On top of a solenoid valve, a cover must shield a 24 V lamp board, show its lamp and still let a fitter remove the valve's three screws with a key. From the middle of port P, on the body's 24.6 mm wide top face, the board, sunk flush with that face, reaches from x=-24.6 to 10 mm and is up to 12.6 mm wide; the valve screws, with 5.5 mm heads and 5.6 mm washers just below the face, are at (-16.5, 9), (-2.5, -9) and (11.5, 9), and M3 × 14 screws with heads 5.6 mm across and 2.4 mm high hold the cover at (-9.5, 9) and (14.5, -9), in threads 6.5 mm deep. A 5.3 × 7.8 mm window with a 6.7 × 9.2 mm flange beneath is centred at x=-19.5, the height available is 23 mm, surroundings are -5 to 60 °C, and 50,000 covers are needed a year.

Glass-filled PBT insulates the board and keeps its shape in the warmth beside a coil. Moulding gives the hood, screw ways and window opening in one shot.

The hood is 46 mm long and 12.5 mm high with 1.5 mm walls, which leaves 11 mm over the board. Its sides lean in so that it leaves the mould.

Three holes, 6 mm at the foot, let the valve screws out with their 5.6 mm washers while the cover stays on. Each has its own wall, so the key cannot stray onto the board. The holes lie so near the side that they would break through it at the top. Local pads stand out there and leave at least 0.8 mm of wall.

The cover's own screws seat at 8.5 mm, so 5.5 mm of thread enters the body and the heads stay below the roof.

The window opening is 5.5 × 8 mm, smaller than the window's flange, which therefore bears under the roof. The walls round the valve screw holes are 1 mm thick at the foot. At 1.2 mm, the one at x=-16.5 would clear the flange by only 0.01 mm, less than mouldings vary; at 1 mm the gap is 0.2 mm. A field 0.2 mm deep takes the name label.

The model, in CadQuery:

```python
"""Lamp cover."""

import math

import cadquery as cq

M3_CLEAR = 3.4
DRAFT = 0.5
BODY_X1 = 25
VALVE_W = 25
SCREW_Y = 9
MOUNT_SCREWS = [(-16.5, SCREW_Y), (-2.5, -SCREW_Y), (11.5, SCREW_Y)]
COVER_SCREWS = [(-9.5, SCREW_Y), (14.5, -SCREW_Y)]
LAMP_X0, LAMP_X1, LAMP_H, LAMP_WALL, LAMP_SEAT, LAMP_PAD = -25.5, 20.5, 12.5, 1.5, 8.5, 8.1
LENS_X, LENS = -19.5, (5.5, 8)


def drafted_block(x0, x1, width, height):
    """A block on z = 0 with its ends drafted by 4.5 and its sides by 1 degree."""
    dx = height * math.tan(math.radians(4.5))
    dy = height * math.tan(math.radians(1))
    y = width / 2
    ends = (
        cq.Workplane("XZ")
        .polyline([(x0, 0), (x1, 0), (x1 - dx, height), (x0 + dx, height)])
        .close()
        .extrude(width, both=True)
    )
    sides = (
        cq.Workplane("YZ")
        .polyline([(-y, 0), (y, 0), (y - dy, height), (-y + dy, height)])
        .close()
        .extrude(x1 - x0, both=True)
    )
    return ends.intersect(sides)


def side_notches(screws, width, z, height, taper=0):
    """U-shaped notches from screws out to the nearer side."""
    return (
        cq.Workplane("XY", origin=(0, 0, z))
        .pushPoints([(x, 1.5 * y) for x, y in screws])
        .slot2D(SCREW_Y + width, width, 90)
        .extrude(height, taper=taper)
    )


def cones(points, r0, r1, height):
    """Upright cones on z = 0."""
    return (
        cq.Workplane("XY")
        .pushPoints(points)
        .eachpoint(lambda loc: cq.Solid.makeCone(r0, r1, height).moved(loc))
    )


roof = LAMP_H - LAMP_WALL
corner_x, corner_y = COVER_SCREWS[1]
corner = (
    cq.Workplane("XY")
    .moveTo(BODY_X1, corner_y + 4.3)
    .lineTo(corner_x, corner_y + 4.3)
    .tangentArcPoint((corner_x - 4.3, corner_y), relative=False)
    .lineTo(corner_x - 4.3, -VALVE_W)
    .lineTo(BODY_X1, -VALVE_W)
    .close()
    .extrude(roof, taper=-1)
)
hollow = (
    drafted_block(LAMP_X0 + LAMP_WALL, LAMP_X1 - LAMP_WALL, VALVE_W - 0.4 - 2 * LAMP_WALL, roof)
    .cut(side_notches(MOUNT_SCREWS, 8, 0, roof, taper=-1))  # 1 mm walls, clear of the window's flange
    .cut(side_notches(COVER_SCREWS[:1], 8.6, 0, roof, taper=-1))
    .cut(corner)
)

# pads beside the valve screws
pad_sketch = cq.Sketch().push(MOUNT_SCREWS).rect(7.6, LAMP_PAD).reset().vertices().fillet(0.8)
pads = cq.Workplane("XY").placeSketch(pad_sketch).extrude(LAMP_H, taper=DRAFT)

# field of the name label
field = (
    cq.Workplane("XY", origin=(0, 0, LAMP_H))
    .polyline([(-21.5, -11), (9.5, -11), (9.5, 11), (-4.8, 11), (-4.8, 3), (-15, 3), (-15, -6), (-21.5, -6)])
    .close()
    .extrude(-0.2)
    .edges("|Z")
    .fillet(0.8)
    .cut(side_notches(MOUNT_SCREWS, 8.4, LAMP_H - 0.2, 0.2))
)

cover = (
    drafted_block(LAMP_X0, LAMP_X1, VALVE_W - 0.4, LAMP_H)
    .edges("not <Z")
    .fillet(0.6)
    .union(pads)
    .cut(hollow)
    .cut(side_notches(COVER_SCREWS, 6.2, LAMP_SEAT, LAMP_H - LAMP_SEAT, taper=-1))
    .cut(cones(MOUNT_SCREWS, 3, 3.12, LAMP_H))
    .cut(cones(COVER_SCREWS, M3_CLEAR / 2 - 0.1, M3_CLEAR / 2, LAMP_SEAT))
    .cut(cq.Workplane("XY", origin=(LENS_X, 0, LAMP_H)).box(*LENS, 2 * LAMP_WALL))
    .cut(field)
)

result = cover
```
